The upper arm of a vineyard spray mast is tilted by hand from upright to level, in steps of 15°, and this piece holds it at each step. It is welded to the flat face of a 25 mm square mast, with its pivot 43 mm to the side of the mast's axis. From that pivot, a 10 mm shoulder screw, an M8 clamp screw travels at 36 mm radius through the quarter circle below and away from the mast. An M6 locking screw in the arm points at the piece at 57 mm radius, and its tip enters 3.5 mm. A vine may catch the arm with 50 N, 590 mm out. It is wetted by spray chemicals. 100 a year.

A snagged arm turns with 50 N × 590 mm = 29.5 N m, which puts 518 N on the locking screw at 57 mm. A positive notch holds that without relying on friction.

The disc has a radius of 64 mm and 24 notches, one every 15°. Each is 6.3 mm wide for the M6 screw and runs in to 52 mm radius, past the screw's place. Open notches also let dried spray fall out. At 5 mm thick, the disc takes the screw's 3.5 mm tip without it touching the mast behind. The pressure there is 518 / (3.5 × 6) = 25 MPa.

An 8.3 mm slot at 36 mm radius guides the clamp screw, and its ends stop the arm upright and level. Between slot and notches 11.8 mm of metal remains. Stainless 304 stands the chemicals bare, and the laser cuts the whole outline.

The model, in CadQuery:

```python
"""Index disc. The notches are 15 degrees apart; the index screw's tip enters one and locks the top arm."""

import math

import cadquery as cq

INDEX_HOLE = 6.3
DISC_R = 64
DISC_T = 5
DISC_NOTCHES = 24
DISC_SLOT_R = 36


def quadrant(body, slot_r, width=8.3):
    """A pivot hole, and a quarter-circle slot for an M8 clamp screw."""
    inner, outer = slot_r - width / 2, slot_r + width / 2
    c = math.sqrt(0.5)
    return (
        body.pushPoints([(0, 0)])
        .circle(10.3 / 2)
        .cutThruAll()
        .moveTo(-outer, 0)
        .threePointArc((-outer * c, -outer * c), (0, -outer))
        .threePointArc((width / 2, -slot_r), (0, -inner))
        .threePointArc((-inner * c, -inner * c), (-inner, 0))
        .threePointArc((-slot_r, width / 2), (-outer, 0))
        .close()
        .cutThruAll()
    )


disc = (
    cq.Workplane("XZ")
    .circle(DISC_R)
    .extrude(DISC_T)
    .polarArray(DISC_R, 0, 360, DISC_NOTCHES)
    .slot2D(24, INDEX_HOLE)
    .cutThruAll()
)

result = quadrant(disc, DISC_SLOT_R)
```
